- Top plate of a robot's torso frame. It carries the turning neck, its motor and the collar above.
- Datum: neck axis; y positive to the rear.
- Frame posts below: M5 screws at x ±65, y −105 and y 35.
- Neck support: 58 mm spigot on the axis, four M4 screws on a 77 mm circle, at 45°.
- Yaw motor: axis at y 48 for the gear mesh, 16 mm boss, four M3 screws on a 22 mm circle.
- Two M6 end stops for the neck at (±49, 17.3).
- Angle reader: two M3 standoffs at (±14, −47). Its lead rises through the plate at y −85.
- Collar: four M4 spacers on a 132 mm circle, at 45°.
- Screws from above, but for those of the end stops, must hold without a spanner below.
- Worst load: a 100 N hand on the head, 165 mm off the axis, or 16.5 N m.
- One per robot, 1,000 a year.

All these neighbours meet in one plane, and the gear mesh depends on the 48 mm between neck and motor. A flat plate cut in one laser run holds that distance without any machining. I use 3 mm S235, zinc plated, 156 × 184 mm.

The hand bends the plate most when it leans ahead of the neck, as the front posts stand 105 mm from the axis and the rear ones only 35. The front pair then bears 100 N × 200 / 140, or 143 N. The weakest line runs across the plate through the neck hole, where about 98 mm of width is left. That gives 143 N × 105 mm = 15,000 N mm / 147 mm³, about 102 MPa, against a yield of 235. With the hand to one side, the posts on that side bear 100 N × 230 / 130, or 177 N. The line fore and aft through the neck, motor and cable holes has about 85 mm left, and sees 11,500 N mm / 128 mm³, about 90 MPa.

The neck hole is 58.2 mm and centres the support. The motor's screw holes lie so close to its boss hole that I let them run into it as slots; separate holes would leave slivers.

Eight 5.4 mm holes take pressed-in M4 nuts for the support and the collar. The reader's holes are tapped in the sheet. A 24 mm hole in front passes the lead, with a rubber edge.

CAD program (CadQuery, mm):

```python
"""Shoulder plate. The neck axis stands at x = 0, y = 50 here, and the plate's underside at z = 790."""

import math
import cadquery as cq

NECK_Y = 50
PLATE = 3
POST_X = 65
POST_Y = (-55, 85)
SHOULDER_Z = 790
SHOULDER_WAY = (-35, 24)
PINION_TEETH, GEAR_TEETH, SPUR_MODULE = 24, 72, 1
YAW_MOTOR_Y = NECK_Y + SPUR_MODULE * (PINION_TEETH + GEAR_TEETH) / 2
SUPPORT_SPIGOT = 58
SUPPORT_PCD = 77
YAW_RANGE, YAW_STOP_R, FINGER_W, STOP_NUT_AF = 90, 52, 16, 10
YAW_STOP_ANGLE = YAW_RANGE + 5 + math.degrees(math.asin((FINGER_W + STOP_NUT_AF) / 2 / YAW_STOP_R))
READER_BOLTS = (14, -47)
COLLAR_PCD = 132


def pairs(points):
    return [(s * x, *rest) for x, *rest in points for s in (-1, 1)]


def around(d, count=4, start=45, y=0):
    return [(d / 2 * math.cos(t), y + d / 2 * math.sin(t)) for k in range(count) for t in [math.radians(start + 360 * k / count)]]


CLINCH_HOLE = {3: 4.2, 4: 5.4, 5: 6.4}
POST_SPOTS = pairs([(POST_X, y) for y in POST_Y])
YAW_STOPS = pairs([(YAW_STOP_R * math.sin(math.radians(YAW_STOP_ANGLE)), NECK_Y - YAW_STOP_R * math.cos(math.radians(YAW_STOP_ANGLE)))])
READER_SPOTS = pairs([(READER_BOLTS[0], NECK_Y + READER_BOLTS[1])])
SHOULDER_NUTS = around(SUPPORT_PCD, y=NECK_Y) + around(COLLAR_PCD, y=NECK_Y)
MOTOR_PCD, MOTOR_BOSS = 22, 16  # the face of a 28 mm gear motor

shoulder = (
    cq.Workplane("XY", origin=(0, 0, SHOULDER_Z))
    .pushPoints([(0, 28)])
    .rect(156, 184)
    .extrude(PLATE)
    .edges("|Z")
    .fillet(10)
)

plane = cq.Workplane("XY", origin=(0, 0, SHOULDER_Z))
shoulder = shoulder.cut(
    plane.pushPoints([(0, NECK_Y)]).circle((SUPPORT_SPIGOT + 0.2) / 2).extrude(PLATE)
)

# A bore with four M3 holes so close to it that they run out into it.
motor = plane.center(0, YAW_MOTOR_Y)
shoulder = (
    shoulder.cut(motor.circle((MOTOR_BOSS + 0.2) / 2).extrude(PLATE))
    .cut(motor.slot2D(MOTOR_PCD + 3.4, 3.4, 45).extrude(PLATE))
    .cut(motor.slot2D(MOTOR_PCD + 3.4, 3.4, 135).extrude(PLATE))
)

shoulder = (
    shoulder.cut(plane.pushPoints(POST_SPOTS).circle(5.5 / 2).extrude(PLATE))
    .cut(plane.pushPoints(YAW_STOPS).circle(6.6 / 2).extrude(PLATE))
    .cut(plane.pushPoints(SHOULDER_NUTS).circle(CLINCH_HOLE[4] / 2).extrude(PLATE))
    .cut(plane.pushPoints(READER_SPOTS).circle(3 / 2).extrude(PLATE))
    .cut(plane.pushPoints([(0, SHOULDER_WAY[0])]).circle(SHOULDER_WAY[1] / 2).extrude(PLATE))  # cable way
)

result = shoulder
```
